The orbit motor of our jig grinder hangs, shaft up, under a 6.35 mm steel plate and slides 17 mm along it to slacken or tighten the belt. Its flange has a spigot 95 mm in diameter and 3 mm high, but the plate's opening is a slot only 32 mm wide. We need a spacer that keeps the spigot off the plate, so that the flange can clamp flat.

From the shaft's axis: the flange is 140 mm in diameter, with four M8 threads on a 115 mm circle. The motor's screws come down through the plate and are 20 mm long; plate and washer take 7.95 mm of that. At least 8 mm must remain in the flange.

The motor weighs about 7 kg and gives 0.25 kW at 1,140 rpm. Dry room at 20 °C, some grinding dust. We build 120 machines a year, one spacer each.

The spacer is a flat ring squeezed between flange and plate, so I cut it by laser from mild steel S235 sheet and zinc-plate it.

- **Thickness 3.04 mm.** It must exceed the 3 mm spigot. The margin is only 0.04 mm, so sheet that measures under 3 mm has to be refused: the spigot would then touch the plate before the flange was clamped. The screws keep 20 - 7.95 - 3.04 = 9 mm in the flange.
- **Bore 95.5 mm.** With 0.25 mm all round, the spigot itself centres the ring, and the ring stays with the motor as it slides.
- **Outside 140 mm.** This matches the flange, so it is supported right out to its edge.
- **Four 9 mm holes on 115 mm.** They clear the M8 screws and leave 57.5 - 4.5 - 47.75 = 5.25 mm of metal toward the bore.

The model, in CadQuery:

```python
"""Motor ring."""

import math
import cadquery as cq

MOTOR_AT = cq.Vector(-35, 545, 0)
COUNTER_AT = cq.Vector(50, 466, 0)
MOTOR_FLANGE_D, MOTOR_CIRCLE_D, MOTOR_SPIGOT_D = 140, 115, 95  # IEC 71 B14 with the large flange FT115, whose screws stand clear of the pulley
MOTOR_RING_T = 3.04
BELT_HEADING = math.degrees(math.atan2(COUNTER_AT.y - MOTOR_AT.y, COUNTER_AT.x - MOTOR_AT.x))
CLEARANCE = 9  # M8

result = (
    cq.Workplane("XY")
    .circle(MOTOR_FLANGE_D / 2)
    .circle((MOTOR_SPIGOT_D + 0.5) / 2)
    .polarArray(MOTOR_CIRCLE_D / 2, BELT_HEADING, 360, 4)
    .circle(CLEARANCE / 2)
    .extrude(MOTOR_RING_T)
)
```
